The ram of a 2-tonne bottle jack carries up to 21.4 kN from a piston below to a screw above. Heights count from its lower end.

- Below, a piston head pushes on the ram's end face with a 20 mm shoulder, and is held by a 16.04 mm shank, 9 mm long. A washer 24.8 mm across bears on the same face, round the shoulder.
- It slides in a 25 mm cylinder and through a guide with a 21.5 mm bore, 15 mm long, which holds an O-ring. At full lift the guide's lower face is at 12 mm and must stop the ram.
- Above, a Tr14x2 screw reaches 80 mm down inside. Run down, its 20 mm saddle lands at 148 mm; the first 4 mm below the saddle have no thread. Run up by 51 mm, it is stopped by a 13 mm ring on its tail, 77.6 mm below the saddle.
- A side load of 1 kN may act 179 mm above the guide.
- Rain and road dirt; 50,000 a year.

The screw and its ring need a hollow ram, so I start from thick C45 tube. It is turned, threaded and ground, then hard chromed against rust and for the seal.

The rod is ground to 21.4 mm for the 21.5 mm guide. At the foot a collar, 24.9 mm across and 12 mm long, runs in the cylinder. Its upper face meets the guide at full lift, and collar and guide together steady the ram over about 26 mm.

The bore is 15 mm, which passes the 13 mm ring. It leaves 183 mm², or 117 MPa at 21.4 kN. The side load adds 179 N m / 730 mm³ = 245 MPa. The sum of 362 MPa is above the yield of normalised C45, about 340 MPa, so in that state the ram could stay bent after a single such load. Before it is made, the tube must be specified as quenched and tempered, with a yield of at least 430 MPa. That is only 1.19 times the stress, so side loads must still stay rare.

The nut thread runs from 5 to 26 mm below the top. Above it the bore is wide, to clear the screw's plain neck. Below it a cone catches the stop ring and keeps it from spreading. The piston's shank presses into a 16 mm seat, 10 mm deep.

The model, in CadQuery:

```python
"""Ram."""

import math
import cadquery as cq

HEIGHT, STROKE, SCREW_TRAVEL = 344, 112, 51
DRILL_POINT = 118
BREAK = 0.5
LEAD_IN = 1.2
LEAD_IN_ANGLE = 30
FINE_BREAK = 0.3
CYLINDER_FLOOR = 17
BORE = 25
NECK_TOP = 165
GLAND_L = 15
GLAND_Z = NECK_TOP - GLAND_L
RAM_D = 21.5
SADDLE_T = 7
LEAD = 2
FLANK = 15
SHANK_L = 4
NUT_BORE, NUT_MAJOR, NUT_TOP, NUT_END, RAM_BORE = 12, 14.5, 5, 26, 15
NUT_TIP = 0.6
PISTON_T = 3
PISTON_ROOM = 4
CUP_H = 2
SHANK_D = 16
SHANK_H = 9
GUIDE_PLAY = 0.1  # of collar and rod, before plating
RAM_TOP = HEIGHT - SADDLE_T - SCREW_TRAVEL
PISTON_Z = CYLINDER_FLOOR + STROKE
RAM_Z = PISTON_Z + PISTON_T + PISTON_ROOM + CUP_H
RAM_L = RAM_TOP - RAM_Z
GUIDE_H = GLAND_Z - RAM_Z


def tan(degrees):
    return math.tan(math.radians(degrees))


def point_length(d):
    return d / 2 / tan(DRILL_POINT / 2)


def turned(*outline):
    """A solid of revolution about z from (diameter, z) corners."""
    return (
        cq.Workplane("XZ")
        .polyline([(d / 2, z) for d, z in outline])
        .close()
        .revolve(360, (0, 0, 0), (0, 1, 0))
    )


def thread_groove(root, mouth, tip):
    """One right-hand turn of a trapezoidal groove, from its root diameter to its mouth."""
    wide = tip + abs(mouth - root) * tan(FLANK)
    path = cq.Wire.makeHelix(LEAD, LEAD, root / 2)
    return (
        cq.Workplane("XZ")
        .polyline([(root / 2, -tip / 2), (mouth / 2, -wide / 2), (mouth / 2, wide / 2), (root / 2, tip / 2)])
        .close()
        .sweep(path, isFrenet=True)
    )


guide, rod, nut_end = BORE - GUIDE_PLAY, RAM_D - GUIDE_PLAY, RAM_L - NUT_END
ram = turned(
    (SHANK_D, 0), (guide - 2 * FINE_BREAK, 0), (guide, BREAK), (guide, GUIDE_H - FINE_BREAK),
    (guide - 2 * FINE_BREAK, GUIDE_H), (rod, GUIDE_H),
    (rod, RAM_L - LEAD_IN), (rod - 2 * LEAD_IN * tan(LEAD_IN_ANGLE), RAM_L), (RAM_BORE, RAM_L), (RAM_BORE, RAM_L - NUT_TOP),
    (NUT_BORE, RAM_L - NUT_TOP), (NUT_BORE, nut_end), (RAM_BORE, nut_end - point_length(RAM_BORE - NUT_BORE)),
    (RAM_BORE, SHANK_H + 1), (SHANK_D, SHANK_H + 1),
)

first = RAM_L + SCREW_TRAVEL - SHANK_L - LEAD / 2  # half a lead off the screw's groove
groove = thread_groove(NUT_MAJOR, NUT_BORE - 0.4, NUT_TIP).val()
thread = (
    cq.Workplane("XY")
    .pushPoints([(0, 0, z) for k in range(SCREW_TRAVEL) if nut_end - 2 * LEAD < (z := first - k * LEAD) < RAM_L - NUT_TOP + LEAD])
    .eachpoint(lambda loc: groove.moved(loc))
)

result = ram.cut(thread)
```
